The last reducer of a grinding robot sits on the end of the wrist, and its shaft seal looks straight at the grinding dust. Shield it with a fixed part between wrist and tool flange.

Distances run forward from the wrist's end face, which is 150 mm across.

- The reducer's flange is 122 mm across and 12 mm thick. Eight M5 screws on a 112 mm circle hold it to the wrist, and they must clamp your part as well.
- In front of the flange its nose is 96 mm across and ends at 26 mm, with the seal in it.
- The tool flange, 135 mm across, turns with its back at 28 mm.
- A 5 mm pin through the tool flange, 52.5 mm from the axis and midway between two of the screws, must find a hole here to mark zero.

Coolant spray is common. We build 300 robots a year.

The shield should leave dust only a narrow way in. It runs forward to 26.5 mm, past the reducer's nose, and leaves 1.5 mm to the turning flange.

It is a ring 128 mm across with two bores. The first, 122.2 mm, slips over the reducer's flange. The second, 96.4 mm, closes round the nose. The step between them lies on the flange at 12 mm. The back edge stays 0.3 mm off the wrist, so the screws press the reducer home and not just the ring.

Eight 5.5 mm holes on the 112 mm circle have counterbores 6 mm deep, which keep the heads below the front face. About 3 mm of wall is left on each side of them. A reamed 5 mm hole, 8 mm deep, takes the zero pin.

I turn it from 6061-T6 tube, which wastes little metal for this thin section, and drill it on the mill. Paint protects it from coolant.

The part in build123d (millimetres):

```python
"""Seal ring."""

import math
from dataclasses import dataclass
from build123d import *

X, Y, Z = Vector(1, 0, 0), Vector(0, 1, 0), Vector(0, 0, 1)
LOW = (Align.CENTER, Align.CENTER, Align.MIN)
STOCK = 3  # machining allowance
CLEARANCE = {3: 3.4, 4: 4.5, 5: 5.5, 6: 6.6, 8: 9, 10: 11, 12: 13.5}
COUNTERBORE = {5: 9.5, 6: 11, 8: 14, 10: 18, 12: 20}
PITCH = {3: 0.5, 4: 0.7, 5: 0.8, 6: 1, 8: 1.25, 10: 1.5, 12: 1.75}
TOOL_PIN = 5
SEAL_RING_R, SEAL_RING_L = 64, 26.5
FLANGE_CIRCLE = 105


@dataclass(frozen=True)
class Reducer:
    """A reducer unit: the case's seat on z = 0, the output face at z = face."""
    spigot: float
    spigot_l: float
    flange: float
    flange_t: float
    nose: float
    nose_z: float
    carrier: float
    face: float
    case_screws: tuple  # count, thread, circle
    out_screws: tuple
    dowel: int
    bore: float
    recess: float  # room of the first stage's spur gears
    recess_l: float
    ring: float  # bore of the O-ring in the output face


SHOULDER_RV = Reducer(204, 28, 260, 22, 200, 52, 180, 60, (12, 10, 240), (12, 12, 150), 10, 42, 118, 24, 124)
FLANGE_RV = Reducer(103, 22, 122, 12, 96, 26, 82, 32, (8, 5, 112), (6, 6, 65), 6, 24, 46, 16, 50)


def facing(point, axis):
    """A place whose z points along axis."""
    return Location(Plane(origin=point, x_dir=Y if abs(axis.X) > 0.999 else X - axis * axis.X, z_dir=axis))


def spot(place, x=0, y=0, z=0):
    return (place * Pos(x, y, z)).position


def way(place):
    return spot(place, z=1) - spot(place)


def ring(place, circle, count, z=0, start=0):
    angles = [math.radians(start + 360 * k / count) for k in range(count)]
    return [spot(place, circle / 2 * math.cos(a), circle / 2 * math.sin(a), z) for a in angles]


def case_ring(unit, place, z):
    count, _, circle = unit.case_screws
    return ring(place, circle, count, z, 0 if unit is SHOULDER_RV else 180 / count)


GROUND = Location()


@dataclass
class Holes:
    """Holes from the given points into the work, against axis. kind: drill, tap, ream or spot. head, sink: a counterbore."""
    name: str
    points: list
    axis: Vector
    d: float
    depth: float
    kind: str = "drill"
    through: float = 0  # the drill breaks out at this depth
    head: float = 0
    sink: float = 0


@dataclass
class Seat:
    """A round seat or bore whose mouth is at centre. cored: cast hollow. inner: the opening in its floor."""
    name: str
    centre: Vector
    axis: Vector
    d: float
    depth: float
    inner: float = 0
    lead: float = 0
    cored: bool = True
    above: float = 0  # stock in front of the mouth
    island: float = 0  # a boss that stays in the middle

    @property
    def through(self):
        return self.inner > self.d - 1


@dataclass
class Flat:
    """A face that is milled across; length lies along the place's x."""
    name: str
    place: Location
    length: float
    width: float
    above: float = STOCK + 1

    @property
    def axis(self):
        return way(self.place)


@dataclass
class Pocket:
    """A pocket with round corners, sunk from the place."""
    name: str
    place: Location
    outline: list
    radius: float
    depth: float

    @property
    def axis(self):
        return way(self.place)


@dataclass
class Slot:
    """A round-ended slot with a lead-in, sunk from the place; length lies along the place's x."""
    name: str
    place: Location
    length: float
    width: float
    depth: float
    lead: float

    @property
    def axis(self):
        return way(self.place)

    def outline(self):
        with BuildSketch(Plane(self.place)) as outline:
            SlotOverall(self.length, self.width)
        return outline.sketch


def clear(name, points, axis, thread, depth, sink=0):
    return Holes(name, points, axis, CLEARANCE[thread], depth, "drill", depth, COUNTERBORE[thread] if sink else 0, sink)


def reamed(name, points, axis, d, depth):
    return Holes(name, points, axis, d, depth, "ream")


def shape_of(points, radius=0, plane=Plane.XY):
    """A sketch of a polygon with rounded corners."""
    area = sum(a[0] * b[1] - b[0] * a[1] for a, b in zip(points, [*points[1:], points[0]]))
    with BuildSketch(plane) as sketch:
        Polygon(*(points if area > 0 else points[::-1]), align=None)
        if radius:
            fillet(sketch.vertices(), radius)
    return sketch.sketch


def turn(profile, place=GROUND, mode=Mode.ADD):
    """Revolves (radius, z) points about the place's z."""
    plane = Plane(place)
    revolve(shape_of(profile, plane=Plane(plane.origin, x_dir=plane.x_dir, z_dir=-plane.y_dir)), Axis(plane.origin, plane.z_dir), mode=mode)


def rod(d, start, end, place=GROUND, mode=Mode.ADD):
    with Locations(place * Pos(0, 0, min(start, end))):
        Cylinder(d / 2, abs(end - start), align=LOW, mode=mode)


def cutters(f):
    """The solids that a feature takes away."""
    with BuildPart() as cut:
        if isinstance(f, Flat):
            with Locations(f.place):
                Box(f.length, f.width, f.above, align=LOW)
        elif isinstance(f, Pocket):
            extrude(shape_of(f.outline, f.radius, Plane(f.place)), -f.depth)
        elif isinstance(f, Slot):
            extrude(f.outline(), -f.depth)
            extrude(Pos(f.axis * -f.lead) * f.outline(), f.lead, taper=-45)
        elif isinstance(f, Seat):
            r = f.d / 2
            mouth = [(r, -f.lead), (r + f.lead, 0)] if f.lead else [(r, f.above)]
            turn([(f.island / 2, -f.depth), (r, -f.depth), *mouth, (f.island / 2, mouth[-1][1])], facing(f.centre, f.axis))
        else:
            rod(f.d, -f.depth, 0)
            if f.head:
                rod(f.head, -f.sink, 0)
            if f.kind == "tap" and f.through > f.depth:
                rod(tap_drill(f.d), -f.through, 0)
    return [facing(p, f.axis) * cut.part for p in f.points] if isinstance(f, Holes) else [cut.part]


def tap_drill(thread):
    return round(thread - PITCH[thread] + 0.01, 1)


def machine(features):
    """Cuts the faces and seats, and then the holes, from the part that is being built."""
    for holes in (False, True):
        if solids := [solid for f in features if isinstance(f, Holes) == holes for solid in cutters(f)]:
            add(solids, mode=Mode.SUBTRACT)


def stepped(steps, edge, inside=False):
    """The (radius, z) line along (diameter, from, to) steps, with each outer corner chamfered."""
    line, s = [], -1 if inside else 1
    for k, (d, z0, z1) in enumerate(steps):
        before = edge and d and (k == 0 or s * (d - steps[k - 1][0]) > 2 * edge)
        after = edge and d and (k == len(steps) - 1 or s * (d - steps[k + 1][0]) > 2 * edge)
        line += [(d / 2 - s * edge, z0), (d / 2, z0 + edge)] if before else [(d / 2, z0)]
        line += [(d / 2, z1 - edge), (d / 2 - s * edge, z1)] if after else [(d / 2, z1)]
    return line


@dataclass
class Round:
    """A turned shape: (diameter, from, to) steps outside and inside, z rising."""
    outer: list
    inner: list = ()
    edge: float = 0.5

    def profile(self):
        bore = stepped(self.inner or [(0, self.outer[0][1], self.outer[-1][2])], self.edge, True)
        return stepped(self.outer, self.edge) + bore[::-1]


SEAL_RING = Round([(2 * SEAL_RING_R, 0.3, SEAL_RING_L)], [(FLANGE_RV.flange + 0.2, 0.3, FLANGE_RV.flange_t), (FLANGE_RV.nose + 0.4, FLANGE_RV.flange_t, SEAL_RING_L)])
SEAL_RING_CUTS = [clear("case screws", case_ring(FLANGE_RV, GROUND, SEAL_RING_L), Z, 5, SEAL_RING_L - FLANGE_RV.flange_t, sink=6),
                  reamed("flange zero hole", ring(GROUND, FLANGE_CIRCLE, 1, SEAL_RING_L, 90), Z, TOOL_PIN, 8)]
shape = SEAL_RING
cuts = SEAL_RING_CUTS

with BuildPart() as piece:
    turn(shape.profile())
    machine(cuts)

result = piece.part
```
